In a tomato-picking gripper this jaw carries a blade and, under it, a hinged plate that presses the stalk. From the tool face's centre (x forward, y toward this jaw's side, z up, jaws shut), a slider lug 5 mm thick at z = 10.6 ends at x = 139, with its outer face at y = 7.5 and M3 threads at x = 126 and 134; the gripper's body ends at x = 120. The 0.8 mm blade lies on z = 12 from x = 167 to 218, with M2 screws at x = 171 and 213, y = 8.5. The plate is 10.5 mm high about z = 5.8, turns 9° on a 2.5 mm pin at (150, 2.5), swings out until its tail, which reaches 8.5 mm behind the pin, meets a stop at y = 7, and rests on three Ø7 mm springs at x = 186, 194.5 and 203, from y = 0.2 to 10.9. The opposite jaw's face is at y = −6 and ends at x = 220; the cut puts 130 N on the blade near x = 203, many thousand times, in wet sap, for 100 grippers a year.

The finger is a slim cantilever with deep pockets and repeated load, so it is milled from 7075-T6 and anodised. It is 30 mm high at the root and 12 mm under the blade's edge, as the moment falls toward the tip.

At the root a groove 1.5 mm deep fits over the slider's lug, so the two M3 screws only clamp. The top is cut down to z = 12 as a seat for the blade. An ear on the inner face holds the hinge pin, and a slot through it takes the plate; the slot's floor stops the plate's tail.

The spring pockets are Ø7.5 and 5.9 mm deep in a 7 mm finger. At the first one the blade's force makes 130 × 17 = 2,210 N mm on a modulus of about 45 mm³, a nominal 49 MPa. The pocket's rim raises this, by estimate to as much as 165 MPa, so an endurance test must confirm it. One shallow square recess marks the back, at x = 212, clear of the pockets. A second one at x = 183 would reach behind the first spring pocket and leave only 0.6 mm of its 1.1 mm floor: the modulus would fall to about 41 mm³, and the nominal stress rise to 54 MPa, for a mere mark.

CAD program (CadQuery, mm):

```python
"""Blade finger."""

from math import asin, atan2, degrees, dist, radians, tan
import cadquery as cq

GRIP_WIDTH = 60
RACK_Z = 10.6
STEM = 5
LUG_END = 139
LUG_Y = (-3, 7.5)
FINGER_SCREW_X = (126, 134)
FINGER_START, FINGER_TIP, FINGER_TOP, ROOT_Y, JAW_Y = 120.5, 220, 15, (6, 13), (5, 12)
ANVIL_Y = -ROOT_Y[0]
FINGER_BACK = [(FINGER_TIP, JAW_Y[1], 3), (174, JAW_Y[1], 20), (146, ROOT_Y[1], 20), (FINGER_START, ROOT_Y[1]), (FINGER_START, ROOT_Y[0])]
FINGER_SIDE = [(FINGER_START, -FINGER_TOP), (138, -FINGER_TOP, 20), (180, 0, 20), (FINGER_TIP, 0, 4), (FINGER_TIP, FINGER_TOP), (FINGER_START, FINGER_TOP)]
BLADE_Z = 12
BLADE_TANG = 167
BLADE_X = (194, 218)
BLADE_SCREW_X = (171, 213)
PAD = 2.5
PAD_Z = 5.8
PAD_HEIGHT = 10.5
PAD_PLAY = 0.2
PAD_TAIL = 8.5
PAD_PIVOT, PAD_PIN, PAD_EAR, PAD_FORK_Y = (150, JAW_Y[0] - PAD), (2.5, 20), 3.5, 7
PAD_FACE = [(BLADE_X[0] - PAD_PIVOT[0], -0.4), (FINGER_TIP - PAD_PIVOT[0], 1)]  # from its hinge: it stands proud at the blade's heel and falls back to the tip
WINDOW_X, WINDOW, WINDOW_DEPTH = (212,), 8, 0.5  # a mark on the back, clear of the spring pockets and their thin floors
PAD_SPRING_X = (186, 194.5, 203)
PAD_SPRING_D = 7
PAD_SPRING_FITTED = 10.7
PAD_SEATS = (2.3, 1.6, 1)
STALK = 4.5
STALK_AT = (203, ANVIL_Y + STALK / 2)
PITCH = {2: 0.4, 2.5: 0.45, 3: 0.5, 4: 0.7, 5: 0.8, 6: 1, 8: 1.25, 10: 1.5, 12: 1, 16: 2, 22: 1.5}  # M12 and M22 are fine threads
CLEAR = {2: 2.4, 2.5: 2.9, 3: 3.4, 4: 4.5, 5: 5.5, 6: 6.6, 8: 9}
SUNK = 2.24  # ISO 10642 head, in diameters


def outline(points):
    """A sketch through corners (u, v); a third number rounds the corner."""
    sketch = cq.Sketch().polygon([p[:2] for p in points + points[:1]])
    for u, v, radius in (p for p in points if len(p) == 3):
        sketch = sketch.reset().vertices(cq.selectors.NearestToPointSelector((u, v, 0))).fillet(radius)
    return sketch.reset()


def block(x0, x1, y0, y1, z0, z1):
    return cq.Workplane("XY", origin=(x0, y0, z0)).box(x1 - x0, y1 - y0, z1 - z0, centered=False)


def finger_plan():
    """The blade finger has an ear for the pressure plate's hinge."""
    x, crest = PAD_PIVOT[0], PAD_PIVOT[1] - PAD_EAR
    eared = [(x - 7, ROOT_Y[0], 6.2), (x - 3, crest, 2.5), (x + 3, crest, 2.5), (x + 7, JAW_Y[0], 6.2), (FINGER_TIP, JAW_Y[0])]
    return FINGER_BACK + eared


def finger_blank():
    side = cq.Workplane("XZ", origin=(0, GRIP_WIDTH, 0)).placeSketch(outline(FINGER_SIDE)).extrude(2 * GRIP_WIDTH)
    lug_groove = block(
        FINGER_START - 5, LUG_END + 3, -LUG_Y[1], LUG_Y[1], RACK_Z - STEM / 2 - 0.03, RACK_Z + STEM / 2 + 0.03
    ).edges("|Y").fillet(2.2)
    return (
        cq.Workplane("XY", origin=(0, 0, -FINGER_TOP))
        .placeSketch(outline(finger_plan()))
        .extrude(2 * FINGER_TOP)
        .intersect(side)
        .cut(lug_groove)
        .copyWorkplane(cq.Workplane("ZX", origin=(0, ROOT_Y[1], 0)))
        .pushPoints([(RACK_Z, x) for x in FINGER_SCREW_X])
        .cskHole(CLEAR[3], SUNK * 3, 90, depth=ROOT_Y[1] - ROOT_Y[0])
    )


PAD_WAY = (cq.Vector(*PAD_FACE[1]) - cq.Vector(*PAD_FACE[0])).normalized()
PAD_OFFSET = cq.Vector(*PAD_FACE[0]).cross(PAD_WAY).z
PAD_ANGLE = degrees(asin(PAD_WAY.y) + atan2(PAD_PIVOT[1] - STALK_AT[1], STALK_AT[0] - PAD_PIVOT[0]) - asin((PAD_OFFSET + STALK / 2) / dist(PAD_PIVOT, STALK_AT)))
PAD_SPRINGS = [(x, round(JAW_Y[0] - seat - (x - PAD_PIVOT[0] - PAD_SPRING_D / 2) * tan(radians(PAD_ANGLE)), 2), PAD_Z) for x, seat in zip(PAD_SPRING_X, PAD_SEATS)]  # their ends on the plate
PAD_FORK = block(
    PAD_PIVOT[0] - PAD_TAIL - 4, PAD_PIVOT[0] + 14, ANVIL_Y, PAD_FORK_Y,
    PAD_Z - PAD_HEIGHT / 2 - PAD_PLAY, PAD_Z + PAD_HEIGHT / 2 + PAD_PLAY,
).edges("|Y").fillet(3.2)
pin_d, pin_depth = PAD_PIN
PAD_PIN_HOLE = (
    cq.Workplane("XZ", origin=(*PAD_PIVOT, FINGER_TOP))
    .polyline([
        (0, 0),
        (pin_d / 2, 0),
        (pin_d / 2, -pin_depth),
        (pin_d / 2 - 0.1, -pin_depth),
        (pin_d / 2 - 0.1, -pin_depth - 0.5),
        (0, -pin_depth - 0.5 - 0.3 * (pin_d - 0.2)),
    ])
    .close()
    .revolve(360, (0, 0, 0), (0, 1, 0))
)
BLADE_SCREW_Y = sum(JAW_Y) / 2
BLADE_SCREWS = [(x, BLADE_SCREW_Y) for x in BLADE_SCREW_X]

piece = (
    finger_blank()
    .cut(block(BLADE_TANG - 0.3, FINGER_TIP, 0, ROOT_Y[1], BLADE_Z, FINGER_TOP))
    .cut(PAD_FORK)
)
for x in WINDOW_X:
    window = block(x - WINDOW / 2, x + WINDOW / 2, JAW_Y[1] - WINDOW_DEPTH, ROOT_Y[1], PAD_Z - WINDOW / 2, PAD_Z + WINDOW / 2)
    piece = piece.cut(window.edges("|Y").fillet(1.6))

piece = (
    piece.cut(PAD_PIN_HOLE)
    .copyWorkplane(cq.Workplane("XY", origin=(0, 0, BLADE_Z)))
    .pushPoints(BLADE_SCREWS)
    .hole(2, 6.5)
    .pushPoints(BLADE_SCREWS)
    .hole(2 - PITCH[2], 6.5 + 2 * PITCH[2])
    .copyWorkplane(cq.Workplane("XZ", origin=(0, JAW_Y[0], 0)))
)
for x, y, z in PAD_SPRINGS:
    piece = piece.pushPoints([(x, z)]).hole(PAD_SPRING_D + 0.5, y + PAD_SPRING_FITTED - JAW_Y[0])

result = piece
```
